Design the lower pivot of a small upright glass door. Datum: the hinge axis, at the height where the part leaves it. Above it stands a fixed tube, bore 2.7 mm, its mouth 2.55 mm up. The door's brass frame starts 2.65 mm along from the axis; its outer face lies 0.85 mm outward, and its corner is rounded 0.9. The frame's lower edge is 1.5 mm below the datum. A stop rod runs parallel to that face, its near side 3.45 mm outward, ending 13 mm along. The part, the rod and the frame are soldered together there. The door must swing 180 degrees. Another pivot carries its weight, but when the open door is forced, this one takes up to 140 N sideways at the tube. 20,000 a year, one per box.

Bent wire makes pivot, offset and solder leg in one piece, so it is 2.5 mm half-hard C260 brass from a wire former, which takes solder. The wire has 0.2 of play in the tube and fits the 2.6 between door face and rod.

The upright leg reaches 15 mm above the datum, so 12.4 mm, five diameters, sits in the tube. A jog at 36 degrees then carries the wire 2.1 mm outward round the frame's edge. From there it lies along the door's face to 13 mm from the axis, level with the rod's end, which gives the solder its length.

The forced door is the hard case: 140 N x 2.55 mm / 1.53 mm³ = 233 MPa in the bend, and about 300 where the jog's offset adds to it, against a yield of about 350. To keep that lever short, the bends have a centreline radius of only 2.5. This is tight for half-hard wire, so first pieces need checking for cracks.

The model, in FreeCAD:

```python
"""Lower hinge pin."""

from math import cos, radians, sin, tan
import FreeCAD as App
import Part
from FreeCAD import Vector

LAP = 0.5  # the door frame's inner face lies so far inward of the tube's back
RAIL_W = 3.1
TUBE_D = 3.5
PIN_D = 2.5
PIN_R = 2.5
PIN_ARM = 13
PIN_LEG = 15
JOG_ANGLE = 36
JOG_X = RAIL_W - LAP + PIN_D / 2 - TUBE_D / 2
JOG_L = JOG_X / sin(radians(JOG_ANGLE))
JOG_Y = -JOG_L * cos(radians(JOG_ANGLE))
way = 1


def bend(before, corner, after):
    u = (before - corner).normalize()
    v = (after - corner).normalize()
    half = u.getAngle(v) / 2
    setback = PIN_R / tan(half)
    middle = corner + (u + v).normalize() * (PIN_R / sin(half) - PIN_R)
    return Part.Arc(corner + u * setback, middle, corner + v * setback)


points = [
    Vector(0, 0, way * PIN_LEG),
    Vector(0, 0, 0),
    Vector(JOG_X, JOG_Y, 0),
    Vector(JOG_X, -PIN_ARM, 0),
]
bend1 = bend(*points[:3])
bend2 = bend(*points[1:])
path = Part.Wire(
    [
        Part.LineSegment(points[0], bend1.StartPoint).toShape(),
        bend1.toShape(),
        Part.LineSegment(bend1.EndPoint, bend2.StartPoint).toShape(),
        bend2.toShape(),
        Part.LineSegment(bend2.EndPoint, points[3]).toShape(),
    ]
)

profile = Part.Wire(Part.makeCircle(PIN_D / 2, points[0]))
result = path.makePipeShell([profile], True, False)
Part.show(result)
```
